- Upright web under a motion platform's top plate. With a second web 64 mm away it holds a folded seat that takes the upper joints of two legs.
- Datum: middle of the web, at the top plate's underside; x along, depth downward.
- The seat is 6 mm plate. Its two joint faces slope 37°, centred at x = ±58.7, 27.4 mm deep, and rise outward. Between them it is flat, 52 mm deep, with outside bends of 14 mm radius at x = ±26.
- The top plate's two long flanges reach 29 mm deep. Their inner faces meet the web's line at x = ±205, at 60° to it. The bend above has an 8 mm inside radius.
- The top plate is 6 mm thick, and the web's top edge is welded to it. The payload stands on a stiff frame, bolted through the plate at x = 0 and ±100, in one row 40 mm inward of this web and another 33 mm outward of the second web.
- Each leg pushes or pulls with up to 7 kN; this web takes half.
- Sixty a year.

A web only as long as the seat would load the middle of a thin plate. I run it on as two wings to the long flanges, which tie the plate's middle to the stiff rim. Two legs bring this web 7 kN in all. If the wings carried it alone, each would see 3,500 / (12 × 6) = 49 MPa in shear at its notched end. Bending is far worse: at the seat's tip, x = 86, it would be 3,500 × 119 / (6 × 22² / 6) = 861 MPa, and S235 yields at 235. So the wings only stiffen the plate, and the load must go up into the payload's frame through the bolts beside the bracket. Over the 40 mm from web to bolts, a strip of plate 280 mm wide then sees 7,000 × 40 / (280 × 6² / 6) = 167 MPa. The platform may only be loaded through such a frame.

The wings are 22 mm high, which keeps them 7 mm above the flanges' lower edge. A 10 mm corner is cut off each end to clear the bend. In the middle the web drops to 50 mm and follows the seat, but stands back 2 mm from its face, which leaves a corner for the weld. The inner corners where the wings begin get a 20 mm radius, because the section changes there.

It is 6 mm S235, laser-cut and flat. Two 24 mm holes lie behind the seat.

CAD program (CadQuery, mm):

```python
"""Inner bracket web. The origin lies in the top plate's upper face, 6 above the brief's datum; y points up, and z runs through the web's thickness."""

import math
import cadquery as cq

PLATE = 6
BEND_R = 8
APOTHEM = 395  # only the default in half_width; this web gives its own value
UPPER_PLANE = 325
UPPER_X, UPPER_DROP = 78, 59  # centre of an upper cross, from the top face
SEAT_ANGLE = 37
SEAT_W = 64
WELD_STEP = 2  # a web stands back from the seat's face for the corner weld
TOP_LONG = 330
BRACKET_DROP = 58
BRACKET_HOLE = 24
BRACKET_HOLE_AT = (21, 33)
WING_DROP, WING_R, WING_NOTCH = 28, 20, 10  # both webs of a bracket run on to the two long flanges and are welded to them
YOKE_BACK = 32
SIN, COS = math.sin(math.radians(SEAT_ANGLE)), math.cos(math.radians(SEAT_ANGLE))


def half_width(radius, apothem=APOTHEM):
    """Half the width of a corner between two sides, at that distance from the centre."""
    return (2 * apothem - radius) * math.tan(math.radians(30))


BRACKET_SEAT = (UPPER_X - YOKE_BACK * SIN, YOKE_BACK * COS - UPPER_DROP)
BRACKET_KNEE = (BRACKET_DROP + BRACKET_SEAT[1]) / SIN  # from there down the slope to the flat bottom


def up_slope(middle, along, sunk=0):
    return middle[0] + along * COS + sunk * SIN, middle[1] + along * SIN - sunk * COS


out = UPPER_PLANE - SEAT_W / 2

knee = up_slope(BRACKET_SEAT, (COS - 1) * -WELD_STEP / SIN - BRACKET_KNEE, -WELD_STEP)
armpit, end = up_slope(knee, (-WING_DROP - knee[1]) / SIN), half_width(out, TOP_LONG - PLATE)
half = [knee, armpit, (end, -WING_DROP), (end, -PLATE - WING_NOTCH), (end - WING_NOTCH, -PLATE)]

web = cq.Workplane("XY").polyline(half + [(-x, y) for x, y in half[::-1]]).close().extrude(PLATE)
for (x, y), radius in ((knee, BEND_R + PLATE - WELD_STEP), (armpit, WING_R)):
    web = web.edges("|Z").filter(lambda e: abs(abs(e.Center().x) - x) < 0.01).fillet(radius)
web = (
    web.faces(">Z")
    .workplane(origin=(0, 0, 0))
    .pushPoints([(i * BRACKET_HOLE_AT[0], -BRACKET_HOLE_AT[1]) for i in (-1, 1)])
    .hole(BRACKET_HOLE)
)

result = web
```
